This frame carries a lamp's bulb holder and shade, and tilts on the end of the arm. 

- The arm's end plates and their friction washers, 18 mm across, fill 7.8 mm between the frame's sides. The plates sweep 31.5 mm round the tilt pivot.
- Pivot: a 6 mm rivet at the front. At the rear an 8 mm sleeve, on which that side must slide as the washers wear.
- Lampholder: its 28.5 mm skirt passes through the frame. Behind its seat it is 34 mm wide and, with cord grip, 33 mm high. At the rear, 13 mm behind the seat, its earth terminal reaches 19.8 mm from the axis and a 5.5 mm screw head 21.8 mm. The holder must not turn.
- The cord enters at the front, through a grommet for a 10 mm hole in 2 mm sheet.
- An M4 earth stud is needed.
- The tilt slips at 0.83 N m.
- 2,000 a year.

One strip of 2 mm S235, the grommet's thickness, is bent into a stirrup. It closes in towards the ears, which is awkward on a press brake, so it is stamped and formed in a die. The tight bends have an inside radius of one thickness.

The holder's seat is 74 mm from the pivot. The cord grip then ends 41 mm from it, 9.5 mm clear of the sweeping plates, which leaves the cord some room. The legs stand 41 mm apart inside and clear the earth terminal by 0.7 mm.

The ears have a 9.2 mm radius, to back the washers fully. The front hole is 6.2 mm for the rivet and the rear one 8.2 mm, so that ear slides on its sleeve.

A 6 mm hole in the rear leg takes the screw head and keeps the holder from turning. Above it is a 4.3 mm earth hole. The grommet's hole is in the front slope, and the base has a 29 mm hole for the skirt.

The part in CadQuery (millimetres):

```python
"""Yoke."""

from math import cos, radians, sin
import cadquery as cq

SLIT = 1  # between paired plates, so that their screws squeeze
SHEET_T = 2.5
SQUEEZED = 0.9
WRIST_HOLE = 8.2
RIVET_HOLE = 6.2
YOKE_T, YOKE_L, YOKE_W, YOKE_DEPTH = 2, 76, 41, 45
EAR_R, EAR_L = 9.2, 8.5
YOKE_R, YOKE_SHOULDER_R, YOKE_SLOPE = 3, 13, 57  # radii at mid thickness
EAR_Y = SLIT / 2 + SHEET_T + SQUEEZED + YOKE_T / 2
SLOPE_L = ((YOKE_DEPTH - YOKE_T) / 2 - EAR_Y - (YOKE_R + YOKE_SHOULDER_R) * (1 - cos(radians(YOKE_SLOPE)))) / sin(radians(YOKE_SLOPE))
SLOPE_END = EAR_L + (YOKE_R + YOKE_SHOULDER_R) * sin(radians(YOKE_SLOPE)) + SLOPE_L * cos(radians(YOKE_SLOPE))
YOKE_SHOULDER_W = 26
GROMMET_HOLE = 10
HOLDER_HOLE = 29  # B22d shade hole
EARTH_AT, EARTH_HOLE = 34, 4.3  # M4 earth stud in the rear leg, below the pivot
KEY_HOLE = 6  # in the rear leg: it takes the head of the holder's terminal screw, so that the holder cannot turn
TERMINAL_H = 13


def half_block(offset):
    """The front half of the yoke as a solid block, its outline offset outward from mid thickness."""
    c, s = cos(radians(YOKE_SLOPE)), sin(radians(YOKE_SLOPE))
    leg = (YOKE_DEPTH - YOKE_T) / 2 + offset
    ear = EAR_Y + offset
    bottom = YOKE_T / 2 - YOKE_L - offset
    shoulder_r = YOKE_SHOULDER_R + offset
    ear_r = YOKE_R - offset
    return (
        cq.Workplane("XY")
        .moveTo(0, bottom)
        .lineTo(leg - YOKE_R - offset, bottom)
        .tangentArcPoint((leg, bottom + YOKE_R + offset), relative=False)
        .lineTo(leg, -SLOPE_END)
        .tangentArcPoint((leg - shoulder_r * (1 - c), -SLOPE_END + shoulder_r * s), relative=False)
        .lineTo(ear + ear_r * (1 - c), -EAR_L - ear_r * s)
        .tangentArcPoint((ear, -EAR_L), relative=False)
        .lineTo(ear, EAR_R)
        .lineTo(0, EAR_R)
        .close()
        .extrude(YOKE_W / 2, both=True)
    )


EAR_FACE = EAR_Y + YOKE_T / 2
CORD_ENTRY = cq.Plane(
    origin=(EAR_Y + YOKE_R * (1 - cos(radians(YOKE_SLOPE))) + SLOPE_L / 2 * sin(radians(YOKE_SLOPE)),
            -EAR_L - YOKE_R * sin(radians(YOKE_SLOPE)) - SLOPE_L / 2 * cos(radians(YOKE_SLOPE)), 0),
    xDir=(0, 0, 1),
    normal=(cos(radians(YOKE_SLOPE)), sin(radians(YOKE_SLOPE)), 0),
)
EARTH_SEAT = (YOKE_T - YOKE_DEPTH / 2, -EARTH_AT, 0)  # inside the rear leg
KEY_AT = YOKE_L - YOKE_T - TERMINAL_H
YOKE_EDGE = [(EAR_L, EAR_R), (SLOPE_END, YOKE_SHOULDER_W / 2), (YOKE_L - YOKE_T / 2 - YOKE_R, YOKE_W / 2)]  # below the pivot, half width

# the bent strip
yoke = half_block(YOKE_T / 2).cut(half_block(-YOKE_T / 2)).mirror("YZ", union=True)

# its outline from the side
side = (
    cq.Workplane("YZ")
    .moveTo(EAR_R, 0)
    .threePointArc((EAR_R * cos(radians(45)), EAR_R * sin(radians(45))), (0, EAR_R))
)
for drop, half in YOKE_EDGE:
    side = side.lineTo(-drop, half)
side = side.lineTo(-YOKE_L, YOKE_W / 2).lineTo(-YOKE_L, 0).mirrorX().extrude(YOKE_DEPTH, both=True)
yoke = yoke.intersect(side)

# holes
yoke = (
    yoke
    .cut(cq.Workplane("YZ").circle(RIVET_HOLE / 2).extrude(YOKE_DEPTH, both=True))
    .cut(cq.Workplane("YZ").circle(WRIST_HOLE / 2).extrude(-2 * EAR_FACE))  # the rear ear slides on the sleeve
    .cut(cq.Workplane("XZ", origin=(0, -YOKE_L, 0)).circle(HOLDER_HOLE / 2).extrude(2 * YOKE_T, both=True))
    .cut(cq.Workplane(CORD_ENTRY).circle(GROMMET_HOLE / 2).extrude(YOKE_T, both=True))
    .cut(cq.Workplane("YZ", origin=EARTH_SEAT).circle(EARTH_HOLE / 2).extrude(1.5 * YOKE_T, both=True))
    .cut(
        cq.Workplane("YZ", origin=EARTH_SEAT)
        .center(EARTH_AT - KEY_AT, 0)
        .circle(KEY_HOLE / 2)
        .extrude(1.5 * YOKE_T, both=True)
    )
)

result = yoke
```
